Three lithium batteries stand in a bay on each side of a welding cart, and this part closes the bay's three outer sides. The batteries stand in a tray, 796 mm long outside, whose outer face is 698 mm from the cart's middle; its two corners have a 23 mm radius and its rim is 245 mm above the floor. A lid is welded on top, its underside at 545 mm, and a fixed inner hood takes over 458 mm from the middle. The batteries need air, fingers must not reach their terminals, which lie 328 mm from the middle, and passing loads knock against it. Fitters lift cover and lid off together to reach the batteries. 120 a year.

This is a light shell that must follow the tray's corners. One strip of 2 mm DC01, laser-cut flat and bent twice, gives all three sides without a seam at the corners that get knocked. The bends have a 23 mm inside radius, like the tray's corners. The cover is 798 mm long inside, 2 mm more than the tray outside. At the tray's own 796 mm it would not slide down over it, as four coats of about 0.08 mm would make it 0.3 mm too tight. Once both are coated, the 2 mm leave about 0.8 mm at each end, and the screws draw the thin ends in to the tray. That makes the cover 802 mm long outside, so the lid's designer is asked to make the lid, and its rim round the cover, 2 mm longer too: 806 mm instead of 804 mm.

It reaches from 215 to 545 mm high. The lowest 30 mm overlap the tray, and two M5 screws at each end go through that overlap. The long face has no screws, and the end ones can be reached from front and rear.

Air enters by 21 slots of 98 x 12 mm in the long face. At 12 mm they stop a 12.5 mm test ball, and the terminals lie over 350 mm behind them. The two outer columns have three slots instead of five, which leaves more metal near the corners. A 36 x 20 mm slot serves as a finger hole. It ends 7 mm from the start of the bend; 5 mm further out, only 2 mm would be left, and the bend would pull it out of shape. On its other side, over 5 mm of metal remain to the next slot.

The sheet is too large to tumble, so its edges are brushed to a 0.3 mm break before powder coating.

The part in build123d (millimetres):

```python
"""Bay cover."""

import math
from build123d import *

CLEAR = {2.5: 2.9, 3: 3.4, 4: 4.5, 5: 5.5, 6: 6.6, 8: 9, 10: 11, 12: 13.5, 16: 17.5}
EDGE_BREAK = 0.3  # brushed onto the cut edges of sheet and plate that a hand meets, before welding and coating
COVER_L = 802  # outside; leaves 1 at each end of the tray, which is 796 long, for coats and play
BAY_Y = 700
BAY_CORNER = 25
TRAY_TOP = 245
COVER_FOOT = 215
LID_Y = 458
LID_Z = 547
SHEET = 2
X, Y, Z = Vector(1, 0, 0), Vector(0, 1, 0), Vector(0, 0, 1)
UP = (Align.CENTER, Align.CENTER, Align.MIN)
DOWN = (Align.CENTER, Align.CENTER, Align.MAX)


def spot(point, way=Z):
    """A place whose z points along way."""
    return Plane(point, x_dir=Y if abs(way.X) > 0.99 else X - way * way.X, z_dir=way).location


def spots(points, way=Z):
    return [spot(point, way) for point in points]


def both(size):
    return -size, size


def outline(points):
    """A face through (x, y) or (x, y, corner radius)."""
    corners, path = [Vector(*p[:2]) for p in points], []
    for k, here in enumerate(corners):
        a, b = (corners[k - 1] - here).normalized(), (corners[(k + 1) % len(corners)] - here).normalized()
        r, angle = points[k][2] if len(points[k]) > 2 else 0, math.radians(a.get_angle(b)) / 2
        path.append((here + a * (r / math.tan(angle)), here + (a + b).normalized() * (r / math.sin(angle) - r), here + b * (r / math.tan(angle))) if r else (here,))
    arcs = [Edge.make_three_point_arc(*p) for p in path if len(p) == 3]
    lines = [Edge.make_line(p[-1], q[0]) for p, q in zip(path, path[1:] + path[:1]) if (p[-1] - q[0]).length > 1e-6]
    face = Face(Wire(arcs + lines))
    return face if face.normal_at().Z > 0 else -face


def oblong(x0, x1, y0, y1, r=0):
    return [(x0, y0, r), (x1, y0, r), (x1, y1, r), (x0, y1, r)]


def strip(points, t, r):
    """The section of a bent sheet: it lies to the left of the points; r, or a point's third number, is the inside radius."""
    corners, near, far = [Vector(*p[:2]) for p in points], [], []
    for k, here in enumerate(corners):
        ways = [(b - a).normalized() for a, b in zip(corners, corners[1:])][max(k - 1, 0):k + 1]
        a, b = Z.cross(ways[0]), Z.cross(ways[-1])
        inside, left = points[k][2] if len(points[k]) > 2 else r, a.cross(b).Z > 0
        other = here + (a + b) * (t / (1 + a.dot(b)))
        near.append((here.X, here.Y, (inside + t * left) * (len(ways) - 1)))
        far.append((other.X, other.Y, (inside + t * (not left)) * (len(ways) - 1)))
    return outline(near + far[::-1])


def across(points, y, way=Y):
    """Places at (x, z) on the upright plane at y."""
    return spots([(x, y, z) for x, z in points], way)


def put(shape, places, mode=Mode.ADD):
    with Locations(*places):
        add(shape, mode=mode)


def post(places, d, length, mode=Mode.ADD):
    """Round bars from each place, up its z or, with a negative length, down."""
    with Locations(*places):
        Cylinder(d / 2, abs(length), align=UP if length > 0 else DOWN, mode=mode)


def drill(places, d, length):
    post(places, d, length, Mode.SUBTRACT)


def slots(places, length, width, depth):
    put(Solid.extrude(outline(oblong(*both(length / 2), *both(width / 2), width / 2)), (0, 0, -depth)), places, Mode.SUBTRACT)


def break_edges(sheet, t, size, but=()):
    """Breaks the outline and the cut-outs of a sheet of that thickness on both sides. Round holes, and the edges of the faces in but, stay sharp."""
    narrow = [face for face in sheet.faces() if face.area < t * sum(edge.length for edge in face.edges()) / 2]
    cut = [face for face in narrow if any(abs(edge.length - t) < 0.01 for edge in face.edges())]
    rims = {edge for face in cut for edge in face.edges() if not edge.is_closed}
    if size:
        chamfer([edge for face in sheet.faces() if face not in (*cut, *but) for edge in face.edges() if edge in rims], size)


SIDES = (-1, 1)
COVER_HOLES, HOOD_HOLES = ([spot((way * (COVER_L / 2 - SHEET), -y, (COVER_FOOT + TRAY_TOP) / 2), X * way) for way in SIDES for y in ys] for ys in ((480, 540), (290, 430)))


def bay_line(inset, back):
    """Round the three outer sides of a bay, so far inside its cover."""
    x, y = COVER_L / 2 - inset, inset - BAY_Y
    return [(-x, -back), (-x, y), (x, y), (x, -back)]


edge = EDGE_BREAK

vents = [(140 * column, 277 + 52 * row) for column in range(-2, 3) for row in (range(1, 4) if abs(column) == 2 else range(5))]
with BuildPart() as cover:
    extrude(Plane.XY.offset(COVER_FOOT) * strip(bay_line(0, LID_Y), SHEET, BAY_CORNER - SHEET), LID_Z - SHEET - COVER_FOOT)
    slots(across(vents, -BAY_Y, -Y), 98, 12, SHEET)
    slots(across([(351, 442)], -BAY_Y, -Y), 36, 20, SHEET)  # finger hole, 7 clear of the bend
    drill(COVER_HOLES, CLEAR[5], SHEET)
    break_edges(cover, SHEET, edge)

result = cover.part
```
